The folding body of a service robot hinges on a level shaft above its base, and this beam carries the shaft's right end; 20 are needed a year. From the hinge axis, with x forward, z up and y outward from the robot's middle, the 24 mm shaft has a shoulder at y = 71, a moving rail passes at y = 87, the base plate's top is at z = -36 from x = 59 forward with M6 threads at x = 68, 92, 160 and 188, y = 78, and a lid folds down to z = 13 from x = 36 on. An actuator, level when the body is folded and nearly upright when it is raised, pushes with up to 7.5 kN on this beam, on a 25 mm shaft at x = 30, z = -28 that is kept by a 28 mm washer, which makes up to 308 N m about the hinge; a leg swings past underneath at z = -44.7, and a rear cover needs an M3 thread facing back at x = -20, y = 78, z = -14.

The beam takes a couple between two shafts only 41 mm apart and passes it to the base. I mill it from 6061 plate, 14 mm thick, which leaves 2 mm to the moving rail, and anodise it.

Over the base it is 44 mm high. At a screw hole 7.4 mm of thickness remains, and 43 of height under the spot face, so 308 N m / (7.4 × 43² / 6) = 135 MPa, against a yield of about 240. The M6 button heads sit in spot faces only 1 mm deep, to keep that section, and still end 2.7 mm under the lid.

Behind the base plate a lobe reaches down to z = -44 round the actuator's shaft, as deep as the leg allows. Only 3.5 mm is left under the bore. This is the weak spot: I estimate 178 MPa at the peak, still to be tested. The washer sits in a recess 3.5 mm deep, flush with the outer face.

The model, in build123d:

```python
"""Right foot beam, drawn as the left one and then mirrored; y points left here, so it lies at y = -71 to -85."""

import math
from build123d import *

X, Y, Z = Vector(1, 0, 0), Vector(0, 1, 0), Vector(0, 0, 1)  # forward, left, up
CUT = Mode.SUBTRACT
BOTH = (1, -1)


def frame(origin, z, x=None):
    return Location(Plane(origin, x_dir=x, z_dir=z))


LEAD = 0.5  # lead-in chamfers
PITCH = {2.5: 0.45, 3: 0.5, 4: 0.7, 5: 0.8, 6: 1.0, 8: 1.25}
CLEAR = {2.5: 2.9, 3: 3.4, 4: 4.5, 5: 5.5, 6: 6.6, 8: 9}
HIP_AT = (82, 64, 234)
HIP_TOP = 42
DECK_T = 8
DECK_Z = HIP_AT[2] + HIP_TOP
DECK_TOP = DECK_Z + DECK_T
FOOT_AT = (-174, 0, 320)
BEAM_Y = 71
BEAM_T = 14
BEAM_TOP, BEAM_SPOT_FACE = 8, 1  # the screws' heads sit on top, so that the foot beams keep their section
ANCHOR_D = 25
PIVOT_D = 24
END_WASHER_D, END_WASHER_T = 28, 3.5  # GN 184
FOOT_ANCHOR = (30, -28)
BEAM_SCREWS = (68, 92, 160, 188)
FOOT_POSTS = [((-20, s * (BEAM_Y + BEAM_T / 2), -14), -X) for s in BOTH]


def chain(corners):
    """A face from corners that are a point, or the start, middle and end of an arc."""
    edges = []
    for here, ahead in zip(corners, corners[1:] + corners[:1]):
        if len(here) == 3:
            edges.append(Edge.make_three_point_arc(*here))
        if (here[-1] - ahead[0]).length > 1e-6:
            edges.append(Edge.make_line(here[-1], ahead[0]))
    return Face(Wire(edges))


def outline(points):
    """A polygon through (x, y) or (x, y, corner radius)."""
    spots, corners = [Vector(*p[:2]) for p in points], []
    for k, (point, spot) in enumerate(zip(points, spots)):
        if len(point) < 3 or not point[2]:
            corners.append([spot])
            continue
        back, on = (spots[k - 1] - spot).normalized(), (spots[(k + 1) % len(spots)] - spot).normalized()
        half = math.acos(back.dot(on)) / 2
        leg = point[2] / math.tan(half)
        corners.append([spot + back * leg, spot + (back + on).normalized() * point[2] * (1 / math.sin(half) - 1), spot + on * leg])
    return chain(corners)


def along_y(sketch, a, b, mode=Mode.ADD):
    extrude(Plane.XZ.offset(-a) * sketch, b - a, dir=Y, mode=mode)


def revolved(profile):
    """A solid about z from (radius, z) or (radius, z, chamfer)."""
    spots, points = [Vector(*p[:2]) for p in profile], []
    for k, (point, spot) in enumerate(zip(profile, spots)):
        points += [spot + (spots[j % len(spots)] - spot).normalized() * point[2] for j in (k - 1, k + 1)] if len(point) > 2 else [spot]
    return Solid.revolve(Plane.XZ * chain([[p] for p in points]), 360, Axis.Z)


def sink(profile, points, out, at):
    cutter = revolved([(0, profile[0][1]), *profile, (0, profile[-1][1])])
    add([at * frame(p, -out) * cutter for p in points], mode=CUT)


def holes(points, out, diameter, depth, at=Location()):
    """Plain holes into a face that looks along out."""
    sink([(diameter / 2, 0), (diameter / 2, depth)], points, out, at)


def seats(points, out, diameter, depth, at=Location()):
    """Bores that fit, with a lead-in."""
    sink([(diameter / 2 + LEAD, 0), (diameter / 2, LEAD), (diameter / 2, depth)], points, out, at)


def tapped(points, out, size, depth, at=Location()):
    """Blind threads, with the tap drill three pitches deeper."""
    core = (size - PITCH[size]) / 2
    sink([(size / 2, 0), (size / 2, depth), (core, depth), (core, depth + 3 * PITCH[size])], points, out, at)


def counterbored(points, out, size, head_depth, depth, at=Location()):
    head, bore = {3: 6.5, 4: 8, 5: 10, 6: 11}[size] / 2, CLEAR[size] / 2
    sink([(head, 0), (head, head_depth), (bore, head_depth), (bore, depth)], points, out, at)


def anchor_seats(points, face, thick):
    """Through the beam, so that the shaft can be pushed out and the actuator changed."""
    seats([(x, face, z) for x, z in points], -Y, ANCHOR_D, thick)
    holes([(x, face + thick, z) for x, z in points], Y, END_WASHER_D + 0.5, END_WASHER_T)


def make_left_foot_beam():
    base = DECK_TOP - FOOT_AT[2]
    with BuildPart() as part:
        along_y(outline([(-20, 20, 19), (-20, -28, 6), (14, -44, 12), (45, -44, 8), (52, base, 8), (197, base), (197, BEAM_TOP, 6), (30, BEAM_TOP, 12), (16, 20, 12)]),
                BEAM_Y, BEAM_Y + BEAM_T)
        seats([(0, BEAM_Y, 0)], -Y, PIVOT_D, BEAM_T)
        anchor_seats([FOOT_ANCHOR], BEAM_Y, BEAM_T)
        counterbored([(x, BEAM_Y + BEAM_T / 2, BEAM_TOP) for x in BEAM_SCREWS], Z, 6, BEAM_SPOT_FACE, BEAM_TOP - base)
        tapped([FOOT_POSTS[0][0]], -X, 3, 7)
    return part.part


piece = make_left_foot_beam()
plane = Plane.XZ

with BuildPart() as part:
    add(piece)
    mirror(about=plane, mode=Mode.REPLACE)

result = part.part
```
